- A hollow stand that holds a servo motor's power receptacle above its frame and houses 230 V leads. IP67, 12,000 a year.
- Datum: floor of the frame's seat, under the receptacle's axis.
- Seat: 62.3 wide, from 38.15 ahead to 33.85 behind, 0.5 deep. M3 threads at (±23.5, ±27.5). Gasket 2 thick, to be held at 1.55.
- A 4 mm pin stands 5 proud, 31 ahead of the datum; the stand must not go on back to front.
- Lead plug: top at 17.5, centred 15 behind. Leads leave it upward.
- Receptacle, fitted from inside: barrel 38.1, flange 44.45 square with 3.73 holes on a 34.93 square, ring gasket 43 across held at 0.8. Thread starts 10.7 above the flange and must stay free; solder cups end 15 below it.
- Height allowed to the barrel's top, 31.5 above the flange: 85.

Leads at mains voltage rub against these walls, so I want a flame-retardant insulator: PBT-GF30 V0, injection-moulded with 3 mm walls.

The height adds up from the inside. The plug ends at 17.5, about 3 mm are left below the solder cups, and the cups take 15, so the flange's face lies at 35.5. The roof may rise 10.7 above that before it covers the thread; I stop at 10, which makes 45.5 mm. The barrel's top is then at 67.

A 1 mm lip round the foot rests on the frame, and the foot's face inside it is set back 1.55 mm for the gasket. Under the roof a 45 mm collar bears on the ring gasket, and four bosses 0.8 mm longer stop the flange. Each long screw runs down a closed corner chamber, so water that gets past a head stays away from the leads. Turned round, the rear wall would land on the pin.

The model, in build123d:

```python
"""Pedestal. A hollow block that flares forward; each of its screws runs down a closed chamber in a corner."""

from math import radians, tan
from build123d import *

DRAFT_IN = 2.5
GASKET_GAP = 0.8
BIG_GASKET_GAP = 1.55
CLEAR = {3: 3.4, 4: 4.5, 5: 5.5}         # clearance holes by thread
PEDESTAL_H = 45.5
PEDESTAL_R = 4
PEDESTAL_ROWS = [(0, 31, -38, 33.7), (8, 30.8, -37.8, 33.5), (27.5, 30.1, -33.4, 33), (PEDESTAL_H, 29.5, -32.8, 32.6)]   # height, half width, front, rear
PEDESTAL_SCREW, HEAD_WELL_D, HEAD_WELL = (23.5, 27.5), 7.4, 1
PEDESTAL_WALL, PEDESTAL_LIP, CHAMBER_HALF, CHAMBER_WALL, PLASTIC_DRAFT = 3, 1, 2.1, 2, 0.6
COLLAR_D = 45
BOSS_H = 7
BOSS_D = 6
BOSS_PILOT = 2.4
BARREL_D = 38.1
BARREL_HOLE = BARREL_D + 0.8
RECEPTACLE_PITCH = 34.93
RECEPTACLE_Z = PEDESTAL_H - PEDESTAL_WALL - BOSS_H         # its flange's upper face, above the seat
UP = (Align.CENTER, Align.CENTER, Align.MIN)
DOWN = (Align.CENTER, Align.CENTER, Align.MAX)


def lean(depth, degrees=DRAFT_IN):
    """How far a drafted wall moves over its depth."""
    return depth * tan(radians(degrees))


def corners(point):
    return [(sx * point[0], sy * point[1]) for sx, sy in ((1, 1), (-1, 1), (-1, -1), (1, -1))]


RECEPTACLE_SCREWS = corners((RECEPTACLE_PITCH / 2, RECEPTACLE_PITCH / 2))


def pedestal_outline(row, inset=0):
    z, half, front, rear = row
    with BuildSketch(Plane.XY.offset(z)) as sketch:
        with Locations((0, (front + rear) / 2)):
            RectangleRounded(2 * (half - inset), rear - front - 2 * inset, PEDESTAL_R - inset)
    return sketch.sketch


def drafted(sketch, amount, degrees):
    """The sketch extruded along z by amount, up or down, with all its walls leaning inward."""
    solids = []
    for face in sketch.faces():
        with BuildPart() as part:
            extrude(face, amount=amount, dir=(0, 0, 1))
            draft([f for f in part.faces() if abs(f.normal_at().Z) < 0.5], Plane(face.center(), z_dir=(0, 0, amount)), degrees)
        solids.append(part.part)
    return solids


def pedestal_skin():
    with BuildPart() as part:
        loft([pedestal_outline(row) for row in PEDESTAL_ROWS], ruled=True)
        fillet(part.faces().sort_by(Axis.Z)[-1].edges(), 1.2)
    return part.part


roof, slope = PEDESTAL_H - PEDESTAL_WALL, lean(PEDESTAL_H, PLASTIC_DRAFT)
rows = [*PEDESTAL_ROWS[:-1], (roof, *PEDESTAL_ROWS[-1][1:])]
far = 2 * PEDESTAL_ROWS[0][1]

def quarters(half, z):
    with BuildSketch(Plane.XY.offset(z)) as sketch:
        with Locations(*corners((PEDESTAL_SCREW[0] - half + far / 4, PEDESTAL_SCREW[1] - half + far / 4))):
            RectangleRounded(far / 2, far / 2, half - 0.8)
    return sketch.sketch

with BuildPart() as part:
    add(pedestal_skin())
    with BuildPart(mode=Mode.SUBTRACT):
        loft([pedestal_outline(row, PEDESTAL_WALL) for row in rows], ruled=True)
        with BuildPart(mode=Mode.SUBTRACT):
            add(drafted(quarters(CHAMBER_HALF + CHAMBER_WALL, roof), -roof, PLASTIC_DRAFT))
            add(drafted(quarters(CHAMBER_HALF + slope, 0), roof - HEAD_WELL, PLASTIC_DRAFT), mode=Mode.SUBTRACT)
    extrude(pedestal_outline(PEDESTAL_ROWS[0], PEDESTAL_LIP), amount=BIG_GASKET_GAP, taper=5, mode=Mode.SUBTRACT)
    with Locations((0, 0, roof)):
        Cone(COLLAR_D / 2, COLLAR_D / 2 + 0.1, BOSS_H - GASKET_GAP, align=DOWN)
        with Locations(*RECEPTACLE_SCREWS):
            Cone(BOSS_D / 2, BOSS_D / 2 + 0.1, BOSS_H, align=DOWN)
    with Locations((0, 0, RECEPTACLE_Z)):
        Cone(BARREL_HOLE / 2 + 0.15, BARREL_HOLE / 2, PEDESTAL_H - RECEPTACLE_Z, align=UP, mode=Mode.SUBTRACT)
        with Locations(*RECEPTACLE_SCREWS):
            Cone(BOSS_PILOT / 2, BOSS_PILOT / 2 - 0.08, BOSS_H + 0.5, align=UP, mode=Mode.SUBTRACT)
    with Locations(*[(x, y, PEDESTAL_H) for x, y in corners(PEDESTAL_SCREW)]):
        Cone(HEAD_WELL_D / 2 - 0.1, HEAD_WELL_D / 2, HEAD_WELL, align=DOWN, mode=Mode.SUBTRACT)
        Cone(CLEAR[3] / 2 + 0.1, CLEAR[3] / 2, 2 * PEDESTAL_WALL, align=DOWN, mode=Mode.SUBTRACT)

result = part.part
```
